A robot wheel's hub slides onto this insert, which stands in the end of a servo's hollow brass shaft and passes on 1.0 N m in either direction. With the shaft's end face as zero, the tip is at +3.4 mm; the hub needs 25 teeth with 90° grooves, 5.9 mm over the crests and 5.25 mm at the roots, and an M3 screw that may enter 6 mm. Down the shaft, the bore is 4.5 mm to -4.7 mm and 4.0 mm to -9.5 mm, and a ball bearing slides on the outside from -1.7 to -4.2 mm, where the shaft must not swell. The order is 50,000 a year.

The teeth are far finer than common gear teeth, so the insert starts as brass rod drawn with all 25. The stem, neck, crests, nose and thread are then machined.

The stem has two diameters. For the first 4.2 mm it is 4.48 mm and slides in the 4.5 mm bore, so nothing presses outward under the bearing. Below that a straight knurl of 4.03 mm grips the 4.0 mm bore over about 4 mm. Full torque shears that surface at 1,000 / (π x 4² / 2 x 4) = 10 MPa.

The M3 thread runs 6 mm deep, past the seat and into the stem. The section there, 4.48 mm outside and 3 mm inside, sees 1,000 / 14.1 = 71 MPa in shear, and the solid 4.03 mm stem below it 1,000 / 12.9 = 78 MPa, which brass stands. A 0.6 mm rounded nose leads the hub on. Under the teeth is a neck of 5.5 mm, 0.5 mm long.

The part in FreeCAD (millimetres):

```python
"""Spline. Its shoulder, at z = 0, seats on the end of the output gear's shaft."""

import math
import FreeCAD as App
import Part
from FreeCAD import Vector

PRESS = 0.03
BREAK = 0.1
SPLINE_D, SPLINE_ROOT, SPLINE_TEETH, SPLINE_V = 5.9, 5.25, 25, 90  # 25T servo horn spline, with straight-flanked V grooves
SPLINE_Z, TOP_Z, SPLINE_NOSE = 38.9, 42.3, 0.6  # the spline is cut from drawn rod and pressed into the gear, since its teeth are far finer than common gear teeth
SPLINE_NECK_D, SPLINE_NECK_L = 5.5, 0.5
STEM_PILOT, STEM_D, STEM_SLIP = 4.5, 4, 0.02  # the spline's stem is piloted in the shaft's thin end and pressed in below the bearing
STEM_L = 9.3  # the pressed part has a straight knurl, drawn as a plain band
STEM_PILOT_L = 4.2
THREAD_D, THREAD_PITCH, THREAD_L, CORE_L = 3, 0.5, 6, 7.5  # for the M3 horn screw
THREAD_CORE, DRILL_POINT = THREAD_D - THREAD_PITCH, 140


def serration():
    """Corners of the spline's zigzag, root and crest in turn; the crests lie outside the shaft, which leaves a land on each tooth."""
    half_v, half_pitch = math.radians(SPLINE_V / 2), math.pi / SPLINE_TEETH
    radii = SPLINE_ROOT / 2, SPLINE_ROOT / 2 * math.sin(half_v) / math.sin(half_v - half_pitch)
    return [(radii[k % 2] * math.cos(k * half_pitch), radii[k % 2] * math.sin(k * half_pitch)) for k in range(2 * SPLINE_TEETH)]


def section(points):
    """Half a section through a round piece, from (radius, z) points."""
    corners = [Vector(x, 0, z) for x, z in points]
    return Part.Face(Part.makePolygon(corners + corners[:1]))


def round_edge(part, x, z, diameter, y=0):
    """The circular edge of about that diameter round (x, y) at a height."""
    return [edge for edge in part.Edges if isinstance(edge.Curve, Part.Circle)
            and (edge.Curve.Center - Vector(x, y, z)).Length < 1e-3 and abs(edge.Curve.Radius - diameter / 2) < 0.09]


top, crest, neck = TOP_Z - SPLINE_Z, SPLINE_D / 2, SPLINE_NECK_D / 2
pilot, stem = (STEM_PILOT - STEM_SLIP) / 2, (STEM_D + PRESS) / 2
core, point = THREAD_CORE / 2, THREAD_CORE / 2 / math.tan(math.radians(DRILL_POINT / 2))
origin, axis = Vector(0, 0, 0), Vector(0, 0, 1)

spline = section([(0, -STEM_L), (stem - BREAK, -STEM_L), (stem, 3 * BREAK - STEM_L), (stem, -STEM_PILOT_L - (pilot - stem)), (pilot, -STEM_PILOT_L), (pilot, 0),
                  (neck, 0), (neck, SPLINE_NECK_L), (crest, SPLINE_NECK_L), (crest, top), (0, top)]).revolve(origin, axis, 360)
spline = spline.makeFillet(SPLINE_NOSE, round_edge(spline, 0, top, SPLINE_D))
corners = [Vector(x, y, 0) for x, y in serration()]
teeth = Part.Face(Part.makePolygon(corners + corners[:1])).extrude(Vector(0, 0, top))
spline = spline.cut(Part.makeCylinder(SPLINE_D, top).cut(teeth))

# Blind thread for the horn screw
thread = section([(0, top), (THREAD_D / 2, top), (THREAD_D / 2, top - THREAD_L), (core, top - THREAD_L), (core, top - CORE_L), (0, top - CORE_L - point)])
spline = spline.cut(thread.revolve(origin, axis, 360))
spline = spline.makeChamfer(BREAK, round_edge(spline, 0, top, THREAD_D))

result = spline
Part.show(result)
```
